This hatch closes the battery opening on top of a glider drone's pod. We need 60 a year. Measure x forward from the wing's leading edge and z up from the belly.

The opening's edge follows these points with 0.3 mm to spare, the same on both sides: x = -47, 38 mm out; -36, 47 out; -12, 51 out; 12, 50 out; 34, 46 out; 56, 34 out; 74, 17 out; tip at x = 82. A 4 mm ledge runs round it, 1.05 mm under the pod's own skin line, which it also follows beneath the wing-root fillets. Outside, the hatch has to carry on the pod's deck and the wing-root fillets.

Aft, the pod has a lug with an M3 thread at x = -39, its top at z = 145. Ahead, it has a 9 mm boss at x = 104, its underside at z = 128, with a 3.4 mm hole down through it. Air at 25 m/s lifts the hatch with about 4 N. It comes off at every battery change.

Four newtons is little, so the hatch can be a thin shell. The double curve of deck and fillets suits PA12 from the powder printer, with no mould for 60 pieces. It is printed on end against warping.

Over the pod the shell is about 0.9 mm thick, which leaves 0.15 mm above the ledge, so the skins lie flush. Where the wing-root fillets cross the shoulders, it is solid down to the pod's line.

At the rear a 9.4 mm boss stands on the lug at z = 145 and sinks most of the screw's head. At the front the fixing point lies 22 mm beyond the hatch's tip, under the pod's skin. A tongue 9 mm wide and 5 mm thick therefore drops to z = 128 and reaches forward to x = 109. It holds a threaded insert, and a screw from above draws it up against the boss. Two screws free the hatch, which then tilts and slides aft.

CAD program (FreeCAD, mm):

```python
"""Front hatch."""

import math
import FreeCAD as App
import Part
from FreeCAD import Vector

POD_WALL = 1.05
EDGE = 1.0  # thickness of trailing edges
INSERT_D = 4.0  # the hole for an M3 heat-set insert, whose knurl is 4.6
M3_CLEAR = 3.4
NOSE_X = 184
POD_END = -392
POD_ROWS = [  # x, half width, belly, deck, widest line, fullness above it and below it
    (-398, 10, 118, 138, 128, 2.0, 2.0),
    (-360, 20, 100, 143, 126, 2.3, 2.0),
    (-300, 33, 69, 144, 117, 2.5, 2.1),
    (-240, 44, 37, 145, 103, 2.5, 2.2),
    (-190, 52, 15, 147, 90, 2.5, 2.4),
    (-136, 57, 8, 151, 83, 2.5, 2.5),
    (-75, 60, 4, 153, 80, 2.5, 2.5),
    (0, 61, 1.8, 150, 78, 2.5, 2.5),
    (50, 60, 3, 148, 76, 2.5, 2.5),
    (94, 56, 11, 139, 75, 2.4, 2.4),
    (140, 45, 26, 122, 74, 2.2, 2.2),
    (190, 32, 41, 105, 73, 2.0, 2.0),
]
HATCH = [(-47, 38), (-36, 47), (-12, 51), (12, 50), (34, 46), (56, 34), (74, 17)]  # left edge, in plan
HATCH_TIP = 82
HATCH_FLOOR = 112
HATCH_SCREWS = [(-39, 151.5, 145), (104, 136, 128)]  # x, 1 mm above the head's seat, top of the insert
HATCH_BOSS_R = 4.7
CHORD, THICK, CAMBER, CAMBER_AT = 250, 0.13, 0.088, 0.35
WING_Z = 112
STUB = 95
ANHEDRAL = 1.7
FLARE, FLARE_STEP = (0, 0.2, 1.2, 5, 8, 8, 8, 8), 12  # the root fillet, from the stub's end inward


def sin(degrees):
    return math.sin(math.radians(degrees))


def cos(degrees):
    return math.cos(math.radians(degrees))


def wing_frame():
    """On the leading edge, at the left stub's end."""
    return App.Placement(Vector(0, STUB, WING_Z), App.Rotation(Vector(1, 0, 0), -ANHEDRAL))


def between(rows, x):
    """The row at x, on curves that pass through the given rows and never overshoot them."""
    rates = [[(v - u) / (b[0] - a[0]) for u, v in zip(a, b)] for a, b in zip(rows, rows[1:])]
    slopes = [rates[0], *([2 * p * q / (p + q) if p * q > 0 else 0 for p, q in zip(a, b)] for a, b in zip(rates, rates[1:])), rates[-1]]
    k = min(max(sum(r[0] <= x for r in rows) - 1, 0), len(rows) - 2)
    h = rows[k + 1][0] - rows[k][0]
    t = (x - rows[k][0]) / h
    return [(1 + 2 * t) * (1 - t) ** 2 * a + t * (1 - t) ** 2 * h * p + t * t * (3 - 2 * t) * b + t * t * (t - 1) * h * q
            for a, b, p, q in zip(rows[k], rows[k + 1], slopes[k], slopes[k + 1])]


def curve(points, **tangents):
    spline = Part.BSplineCurve()
    spline.interpolate(Points=points, Parameters=[float(k) for k in range(len(points))], **tangents)
    return spline.toShape()


def ring(rows, x, wall=0.0):
    """A body's section across x, or that of its room: two half superellipses that meet at the widest line."""
    row, ahead = between(rows, x), between(rows, x + 1)
    half, z0, z1 = (row[i] + way * wall * math.hypot(1, ahead[i] - row[i]) for i, way in ((1, -1), (2, 1), (3, -1)))
    mid, points = row[4], []
    for high, power, way in ((z1 - mid, row[5], 1), (z0 - mid, row[6], -1)):
        fine = [Vector(x, way * half * math.copysign(abs(cos(t)) ** (2 / power), cos(t)), mid + high * abs(sin(t)) ** (2 / power)) for t in range(181)]
        run = [0.0]
        for a, b in zip(fine, fine[1:]):
            run.append(run[-1] + (b - a).Length)
        for k in range(10):
            s = run[-1] * k / 10
            i = sum(r <= s for r in run) - 1
            points.append(fine[i] + (fine[i + 1] - fine[i]) * ((s - run[i]) / (run[i + 1] - run[i])))
    tangent = (points[16] - points[14]) * 0.5
    return Part.Wire([curve(points[15:] + points[:16], InitialTangent=tangent, FinalTangent=tangent)])


def lofted(sections):
    return Part.makeLoft(sections, True, False, False, 8)


def hull(rows, x0, x1, count, wall=0.0):
    return lofted([ring(rows, x0 + (x1 - x0) * k / count, wall) for k in range(count + 1)])


def depth(at, chord, thick):
    """Half the thickness of a NACA four-digit section, so far behind its nose."""
    f = at / chord
    return 5 * thick * chord * (0.2969 * f ** 0.5 - 0.126 * f - 0.3516 * f ** 2 + 0.2843 * f ** 3 - 0.1036 * f ** 4) + EDGE / 2 * f


def foil_point(at, side, chord, thick):
    """A point on the upper (1) or lower (-1) face of a section."""
    f = at / chord
    run = CAMBER_AT if f < CAMBER_AT else 1 - CAMBER_AT
    slope = math.atan(2 * CAMBER * (CAMBER_AT - f) / run ** 2)
    h = side * depth(at, chord, thick)
    return Vector(-at + h * math.sin(slope), 0, CAMBER * chord * (1 - ((f - CAMBER_AT) / run) ** 2) + h * math.cos(slope))


def foil(chord, thick, nose):
    """A wing section, its nose at the given point of the wing's frame."""
    frame = wing_frame()
    points = [frame.multVec(nose + foil_point(chord * (1 - cos(k * 9)) / (1 - cos(14 * 9)), 1 if k > 0 else -1, chord, thick))
              for k in range(-14, 15)]
    return Part.Wire([curve(points), Part.LineSegment(points[-1], points[0]).toShape()])


def pod_skin():
    return hull(POD_ROWS, POD_END - 2, NOSE_X + 4, 28)


def pod_room():
    return hull(POD_ROWS, POD_END + 9, NOSE_X + 5, 28, POD_WALL)


def stubs():
    """Both wing roots with their fillets."""
    left = lofted([foil(CHORD + 2.5 * flare, THICK + flare / CHORD, Vector(flare, -k * FLARE_STEP, -1.1 * flare))
                   for k, flare in enumerate(FLARE)])
    return [left, left.mirror(Vector(0, 0, 0), Vector(0, 1, 0))]


def saddle_skin():
    return pod_skin().fuse(stubs())


def hatch_prism():
    plan = [*HATCH, (HATCH_TIP, 0), *[(x, -y) for x, y in HATCH[::-1]]]
    points = [Vector(x, y, HATCH_FLOOR) for x, y in plan]
    spline = Part.BSplineCurve()
    spline.interpolate(Points=points)
    outline = Part.Wire([spline.toShape(), Part.LineSegment(points[-1], points[0]).toShape()])
    return Part.Face(outline).extrude(Vector(0, 0, 60))


def insert_hole(deep):
    """Down from the origin: the insert's seat, with room below it for the screw's tip."""
    return Part.makeCylinder(INSERT_D / 2, deep, Vector(0, 0, -deep))


(rear, seat, lug), (front, _, tongue) = HATCH_SCREWS
hatch = saddle_skin().common(hatch_prism())
hatch = hatch.cut(pod_room().translated(Vector(0, 0, 0.15)))
boss = Part.makeCylinder(HATCH_BOSS_R, seat - lug, Vector(rear, 0, lug))
# the tongue reaches under the front pod
profile = [(50, 147.3), (62, tongue - 5), (front + 5, tongue - 5), (front + 5, tongue), (72, tongue), (68, 144.9)]
outline = Part.makePolygon([Vector(x, -4.5, z) for x, z in profile + profile[:1]])
reach = Part.Face(outline).extrude(Vector(0, 9, 0))
hatch = hatch.fuse(boss).fuse(reach).removeSplitter()
hatch = hatch.cut(insert_hole(6).translated(Vector(front, 0, tongue)))
hatch = hatch.cut(Part.makeCylinder(3.1, 6, Vector(rear, 0, seat - 1)))
hatch = hatch.cut(Part.makeCylinder(M3_CLEAR / 2, 20, Vector(rear, 0, seat - 11)))

result = hatch
Part.show(result)
```
